Inside the 1.5 mm end wall of a switch enclosure, this part stiffens the wall where the handle mechanism pivots, stops the closing cover, and carries a see-saw lever. Datum: the axis of the handle's 26 mm hub. Four pivots and stops with 5 mm tails go through part and wall at (forward, up) = (42, 5), (40.2, 63.8), (42.6, 23.1) and (16.3, -16.3). The last is the handle's end stop and takes up to 700 N. The cover's inner face closes 64.5 mm forward. The see-saw lies level, its underside 41.5 mm below the axis, on an upright pivot and stop 18.3 mm from the wall, at 0 and 13 mm rearward; it is 3 mm thick, its arms sweep 18 mm about the pivot, and it pushes with up to 800 N parallel to the wall. A drive plate turns 3.2 to 6.2 mm from the wall, with a tooth reaching 43.5 mm from the axis. Indoors; 1,500 a year.

A 1.5 mm wall alone is thin for a 700 N stop, so a 3 mm plate lies against it and shares the same rivets: 700 / (5 x 4.5) = 31 MPa in bearing. DC01 is enough. It is laser-cut, bent once and zinc plated.

The outline covers the four 5.1 mm pivot holes and the hub hole of 26.3 mm. Its straight front edge reaches the cover's inner face and is the cover's stop, so no separate buffer is needed.

The lower edge folds into a shelf, 64 mm wide and 26 mm deep, that holds the see-saw's pivot and stop. Its top lies 41.7 mm below the axis, but the drive plate's tooth reaches 43.5 mm. A notch 36 mm wide at the fold lets the tooth pass, and also the see-saw's arm, which sweeps through the plate's own thickness to 0.3 mm from the wall. It leaves two necks, 15 and 13 mm wide, and the see-saw's push shears them at only 800 / (28 x 3) = 10 MPa. But it acts 16.8 mm from the plate's mid-thickness, so it also pulls one neck off the wall and presses the other to it, 50 mm apart, with 800 x 16.8 / 50 = 269 N. Over the 6.2 mm from the shelf's middle to the notch's top, this bends the narrower neck at 269 x 6.2 / (13 x 3 x 3 / 6) = 86 MPa, still below the 140 MPa at which the softest DC01 yields.

The model, in OpenSCAD:

```openscad
// Mechanism plate. x runs rearward from the cover's outer face, y up from the cover's lower edge,
// z inward from the end wall; the hub's axis stands at AXIS.

$fn = 96;

SKIN = 1.5;
PLATE = 3;
PLAY = 0.2;
LEFT = 2;
AXIS = [66, 141];
HUB_D = 26;
STOP_R = 23;
STOP_ANGLE = 225;
NOTCH_ANGLE = 54;
KICKER_AT = [21.8, AXIS[0], 99.5];
KICKER_STOP = 13;
SHOULDER_D = 7;
TAIL_HOLE = 5.1;
LATCH_AT = [24, 146];
LATCH_ANGLE = 120;
SPRING_EYE = 5;
eps = 0.01;

function polar(r, angle, at = [0, 0]) = at + r * [cos(angle), sin(angle)];

STOP_AT = polar(STOP_R, STOP_ANGLE, AXIS);
KICKER_RIVETS = [for (y = [0, KICKER_STOP]) [KICKER_AT[0], KICKER_AT[1] + y, KICKER_AT[2] - PLAY]];
PAWL_AT = polar(70, NOTCH_ANGLE + 90, polar(28, NOTCH_ANGLE, AXIS));
LATCH_STOP = polar(SPRING_EYE + SHOULDER_D / 2, LATCH_ANGLE - 90, polar(16, LATCH_ANGLE, LATCH_AT));
PIVOTS = [LATCH_AT, PAWL_AT, LATCH_STOP, STOP_AT];

shelf = KICKER_AT[2] - PLAY - PLATE / 2;

// Round holes, to subtract from a profile.
module holes(d, places) {
    for (p = places) translate(p) circle(d = d);
}

// A polygon with rounded corners.
module outline(points, r) {
    offset(r) offset(delta = -r) polygon(points);
}

// Section of the bent strip: level with the plate, then turned inward as the shelf, as far as top.
module strip_section(end, top, t, radius) {
    bend = [shelf + radius, t / 2 + radius];
    polygon(concat(
        [[end, 0]],
        [for (i = [0:24]) polar(radius + t / 2, 270 - i * 90 / 24, bend)],
        [[shelf - t / 2, top], [shelf + t / 2, top]],
        [for (i = [0:24]) polar(radius - t / 2, 180 + i * 90 / 24, bend)],
        [[end, t]]
    ));
}

difference() {
    union() {
        linear_extrude(PLATE) difference() {
            outline([[SKIN, 112], [94, 112], [94, 161], [36, 214], [SKIN, 214]], 5);
            holes(HUB_D + 0.3, [AXIS]);
            holes(TAIL_HOLE, PIVOTS);
        }
        translate([30, 0, 0]) rotate([90, 0, 90]) linear_extrude(64)
            strip_section(120, 26, PLATE, 1.5 * PLATE);
    }

    // way for the drive plate's tooth and the see-saw's arm
    translate([45, shelf - PLATE, -eps])
        cube([81 - 45, 104 - (shelf - PLATE), 7.5 + eps]);

    // holes for the see-saw's pivot and stop
    for (p = KICKER_RIVETS)
        translate([p[1], p[2] + eps, p[0] - LEFT - SKIN]) rotate([90, 0, 0])
            cylinder(d = TAIL_HOLE, h = PLATE + 2 * eps);
}
```
